Hot oil reaches a cooler through one pipe and must divide evenly between three circuits. Datum: the axis of an upright manifold, with z = 0 at the lowest branch.

- Branches: copper tubes of 12 mm, arriving from the front at z = 0, 192 and 256. Their ends stop 6 mm short of the axis.
- Lower end: a brass reducer from the supply pipe, with a spigot 18.9 mm wide and 8 mm long.
- Upper end: a brass plug with the same spigot.
- Room: a cabinet post begins 13 mm to the left of the axis, and the rear panel 18 mm behind it.
- Flow: 3.9 litres a minute at up to 85 °C. Each circuit loses about 2 bar.
- Pressure test at 35 bar.
- One for each machine, 300 a year.

Even sharing comes from a manifold that loses almost nothing itself. A 19 mm bore carries 65 cm³/s at 0.23 m/s, whose dynamic pressure of some 30 Pa is nothing beside the circuits' 2 bar.

Copper tube of 22 × 1.5 mm gives that bore, takes the brass spigots with 0.1 mm for the braze, and clears the post by 2 mm. At the test its hoop stress is 3.5 × 19 / 3 = 22 MPa. The brazed branches close and stiffen the holes.

The tube is sawn 300 mm long, so it runs 22 mm past the outer branches. That keeps 8 mm between each spigot's end and the nearest hole, and the branch cannot foul the plug. Three 12.1 mm holes are drilled through the front wall only. Nothing is formed, so a saw and a drill jig make it.

The model, in FreeCAD:

```python
"""Inlet header."""

import FreeCAD as App
import Part
from FreeCAD import Vector

BRAZE_PLAY = 0.1
TUBE_PITCH = 32
OIL_PASSES = [  # three circuits against the air, with a turbulator in each tube; the oil leaves 13 to 18 K over the air, and loses 2.3 bar
    [(3, 0, 5), (2, 5, 0), (1, 0, 5)],
    [(3, 6, 7), (2, 7, 6), (1, 6, 7), (0, 8, 15), (1, 15, 10)],
    [(3, 8, 15), (2, 15, 8), (1, 8, 9)],
]
HEADER_D = 22
HEADER_WALL = 1.5
HEADER_END = 22
NIPPLE_D = 12


def circuit(passes):
    """Row and number of each tube, in the direction of flow."""
    return [(row, k) for row, start, end in passes for k in (range(start, end + 1) if end > start else range(start, end - 1, -1))]


OIL_CIRCUITS = [circuit(passes) for passes in OIL_PASSES]
HEADERS = {"Inlet header": [tubes[0] for tubes in OIL_CIRCUITS], "Outlet header": sorted(tubes[-1] for tubes in OIL_CIRCUITS)}  # their tubes, from below

HEADER_BORE = HEADER_D - 2 * HEADER_WALL


def header_ports(name):
    """The heights of its nipples over the lowest."""
    return [(k - HEADERS[name][0][1]) * TUBE_PITCH for _, k in HEADERS[name]]


name = "Inlet header"

ports = header_ports(name)
length = ports[-1] + 2 * HEADER_END
base = Vector(0, 0, -HEADER_END)
tube = Part.makeCylinder(HEADER_D / 2, length, base)
tube = tube.cut(Part.makeCylinder(HEADER_BORE / 2, length, base))
for z in ports:
    tube = tube.cut(Part.makeCylinder((NIPPLE_D + BRAZE_PLAY) / 2, HEADER_D, Vector(0, 0, z), Vector(0, -1, 0)))

result = tube
Part.show(result)
```
